- Job: the fixed body of a strain wave gearbox. It bolts to a robot arm, seats the output bearing and carries the internal ring gear.
- Datum: motor-side face of the mounting flange, z toward the output.
- Arm: pilots 86 h7 on the output side and 67 h7 × 3 on the motor side; ten M5 through holes and ten M5 threads alternate on a 96 mm circle.
- Bearing: outside 85, seated at z = 27.5, with a centring bore 70 × 2 deep. Sixteen M3 screws on a 79 mm circle reach 6.5 mm below the seat.
- Flexible cup: 200 teeth, module 0.3, cut by a 14.5° hob shifted out by 5.5 modules (1.65 mm), tips on 63.38 when round, from z = -2.5 to 9. From z = 4 to the mouth at z = -2.5 the hob sinks evenly by 0.115; from z = 4 the tips fall away by 0.07 in radius toward both ends. The cup is sprung 0.30 out and in at the middle of its bearing, coning from 0.22 at z = 9 to 0.35 at the mouth. The ring needs 202 teeth. The cup enters from the output side.
- Loads: 284 N m on the teeth; 156 N m tilting with 3.1 kN sideways.
- Grease inside; both joints must seal.
- 5,000 a year.

One piece takes the tooth torque straight to the arm's screws, so there is no joint between ring gear and flange. Ductile iron suits both the casting and the teeth. It is sand cast, turned and drilled, and broached last.

The throat toward the bearing is 66 mm wide, more than the 64.1 mm across the tooth roots, so the broach runs straight through and the cup can enter. Behind the teeth the bore opens to 73 mm as grease room.

Tips lie on 63.3 mm. The sprung cup stays within a radius of 31.99 mm, at least 0.06 short of the roots. Flanks are relieved by 0.07 mm at the tips, where the cup's teeth enter.

A 69.98 mm spigot, 1.8 high, centres the bearing. Its O-ring groove starts at 70.2 mm, so the groove cutter doesn't touch the spigot. The motor pilot leaves only 1.4 mm behind the tooth roots; its size is fixed by the arm.

CAD program (CadQuery, mm):

```python
"""Housing. Mounting flange, bearing seat and circular spline in one. Origin: the motor-side face of the flange."""

import math
import cadquery as cq

EDGE = 0.3  # edge break
LEAD_IN = 0.5
HOLE_EDGE = 0.2  # at the mouths of small holes
PILOT_PLAY = 0.02  # on the diameter, off the spigot
H7_UNDER = 0.015  # the middle of h7 on the housing's pilots
TAP_DRILL = {3: 2.5, 5: 4.2, 6: 5, 8: 6.8}
CLEARANCE = {3: 3.4, 5: 5.5, 6: 6.6}
MODULE = 0.3
CUP_TEETH = 200
RING_TEETH = CUP_TEETH + 2
PRESSURE_ANGLE = 14.5  # of the hob; the shifted flanks lean 23 degrees
RING_SHIFT = 5.39
RING_TIP_D = 63.3
RING_ROOT_D = 64.1
RING_RELIEF_H, RING_RELIEF_W = 0.18, 0.07  # the ring's flanks curve away at the tip: the cup's teeth come in 0.05 clear or more
FLANGE_D = 107
FLANGE_T = 10
FLANGE_DEPTH = 46  # from the gearbox's output face to the flange's motor-side face; BEARING_DEPTH runs from there too, to the bearing's seat
MOUNT_CIRCLE, MOUNT_HOLES, MOUNT_M = 96, 10, 5
FRONT_PILOT_D, FRONT_PILOT_H = 86, 5
MOTOR_PILOT_D, MOTOR_PILOT_H = 67, 3
BODY_D = 85
SPIGOT_D, SPIGOT_H = 70, 1.8  # centres the bearing
THROAT_D, THROAT_H = 66, 4.3
CHAMBER_D, CHAMBER_SLOPE_H, CHAMBER_R = 73, 6.5, 2  # grease room round the cup
RING_TOOTH_W = 12
CASE_GROOVE_W = 1.5
CASE_GROOVE_H = 0.75
CASE_GROOVE_D = SPIGOT_D + 0.2  # stands off the spigot, so that the groove's cutter leaves that pilot as turned
MOTOR_GROOVE_D, MOTOR_GROOVE_W, MOTOR_GROOVE_H = 80, 2.7, 1.5
CASE_TAP_H, CASE_DRILL_H = 8, 10
BEARING_DEPTH = 18.5
RING_CIRCLE, RING_M = 79, 3
CASE_SCREWS = 16
HOUSING_H = FLANGE_DEPTH - BEARING_DEPTH
CHAMBER_FLOOR = RING_TOOTH_W - MOTOR_PILOT_H


def broken(corners):
    """Corners (r, z), with ("C", chamfer) or ("R", radius) as a third item, as points (r, z, radius of the arc that ends there; + turns left)."""
    points = []
    for k, (r, z, *finish) in enumerate(corners):
        if not finish:
            points.append((r, z, 0))
            continue
        (kind, size), here = finish[0], cq.Vector(r, z)
        back, on = ((cq.Vector(*corners[n % len(corners)][:2]) - here).normalized() for n in (k - 1, k + 1))
        leg = size if kind == "C" else size / math.tan(math.acos(back.dot(on)) / 2)
        start, end = here + back * leg, here + on * leg
        points += [(start.x, start.y, 0), (end.x, end.y, 0 if kind == "C" else math.copysign(size, on.cross(back).z))]
    return points


def turned_piece(corners):
    """A piece turned about Z, from its half section in the XZ plane."""
    points = broken(corners)
    section = cq.Workplane("XZ").moveTo(*points[0][:2])
    for r, z, radius in points[1:]:
        section = section.radiusArc((r, z), -radius) if radius else section.lineTo(r, z)
    return section.close().revolve(360, (0, 0, 0), (0, 1, 0))


def flank_angle(teeth, shift, diameter):
    """Half the angle that a tooth of the cup, or a gap of the ring, spans at a diameter."""
    alpha = math.radians(PRESSURE_ANGLE)
    there = math.acos(MODULE * teeth * math.cos(alpha) / diameter)
    return (math.pi / 2 + 2 * shift * math.tan(alpha)) / teeth + math.tan(alpha) - alpha - math.tan(there) + there


def both_flanks(flank, middle):
    """The corners of a gap about the angle middle, from one flank's (diameter, angle off the middle). Flanks this short are straight within 2 microns."""
    turned = [(d, middle - angle) for d, angle in flank] + [(d, middle + angle) for d, angle in flank[::-1]]
    return [(d / 2 * math.cos(angle), d / 2 * math.sin(angle)) for d, angle in turned]


def ring_gear_outline():
    """The hole in the circular spline, with a gap on +x."""
    relieved = [(RING_TIP_D + 2 * RING_RELIEF_H * (1 - share), RING_RELIEF_W * share**2) for share in (1, 0.5, 0)]
    flank = [(d, flank_angle(RING_TEETH, RING_SHIFT, d) + 2 * relief / d) for d, relief in (*relieved, (RING_ROOT_D, 0))]
    return [corner for k in range(RING_TEETH) for corner in both_flanks(flank, 2 * math.pi * k / RING_TEETH)]


def mount_holes(tapped):
    return cq.Workplane("XY").polarArray(MOUNT_CIRCLE / 2, 0 if tapped else 180 / MOUNT_HOLES, 360, MOUNT_HOLES)


def case_screw_holes():
    return cq.Workplane("XY").polarArray(RING_CIRCLE / 2, 0, 360, CASE_SCREWS)


def face_groove(inner_d, width, z, depth):
    """The cutter of an O-ring groove from the face at z."""
    return cq.Workplane("XY", origin=(0, 0, z)).circle(inner_d / 2 + width).circle(inner_d / 2).extrude(depth)


def chamfered_holes(pattern, z, side, d, edge, depth):
    """The cutters of holes with a 45 degree mouth from the face at z, which looks toward side (1 or -1)."""
    cutter = turned_piece([(0, z), (d / 2 + edge, z), (d / 2, z - side * edge), (d / 2, z - side * depth), (0, z - side * depth)]).val()
    return pattern.eachpoint(lambda place: cutter.moved(place))


def housing_section():
    top, motor_pilot, front_pilot = HOUSING_H + SPIGOT_H, (MOTOR_PILOT_D - H7_UNDER) / 2, (FRONT_PILOT_D - H7_UNDER) / 2
    return [
        (RING_TIP_D / 2, -MOTOR_PILOT_H, ("C", EDGE)),
        (motor_pilot, -MOTOR_PILOT_H, ("C", EDGE)),
        (motor_pilot, 0),
        (FLANGE_D / 2, 0, ("C", LEAD_IN)),
        (FLANGE_D / 2, FLANGE_T, ("C", EDGE)),
        (front_pilot, FLANGE_T),
        (front_pilot, FLANGE_T + FRONT_PILOT_H),
        (BODY_D / 2, FLANGE_T + FRONT_PILOT_H + LEAD_IN),
        (BODY_D / 2, HOUSING_H, ("C", EDGE)),
        ((SPIGOT_D - PILOT_PLAY) / 2, HOUSING_H),
        ((SPIGOT_D - PILOT_PLAY) / 2, top, ("C", EDGE)),
        (THROAT_D / 2, top, ("C", EDGE)),
        (THROAT_D / 2, top - THROAT_H),
        (CHAMBER_D / 2, top - THROAT_H - CHAMBER_SLOPE_H),
        (CHAMBER_D / 2, CHAMBER_FLOOR, ("R", CHAMBER_R)),
        (RING_TIP_D / 2, CHAMBER_FLOOR, ("C", EDGE)),
    ]


housing = (
    turned_piece(housing_section())
    .cut(face_groove(CASE_GROOVE_D, CASE_GROOVE_W, HOUSING_H, -CASE_GROOVE_H))
    .cut(face_groove(MOTOR_GROOVE_D, MOTOR_GROOVE_W, 0, MOTOR_GROOVE_H))
)
for z, side in ((FLANGE_T, 1), (0, -1)):
    housing = housing.cut(chamfered_holes(mount_holes(tapped=False), z, side, CLEARANCE[MOUNT_M], HOLE_EDGE, FLANGE_T))
    housing = housing.cut(chamfered_holes(mount_holes(tapped=True), z, side, MOUNT_M, EDGE, FLANGE_T))
housing = housing.cut(chamfered_holes(case_screw_holes(), HOUSING_H, 1, RING_M, HOLE_EDGE, CASE_TAP_H))
housing = housing.cut(case_screw_holes().circle(TAP_DRILL[RING_M] / 2).extrude(-CASE_DRILL_H).translate((0, 0, HOUSING_H)))

ring_gear = cq.Workplane("XY", origin=(0, 0, -MOTOR_PILOT_H)).polyline(ring_gear_outline()).close().extrude(RING_TOOTH_W)

result = housing.cut(ring_gear)
```
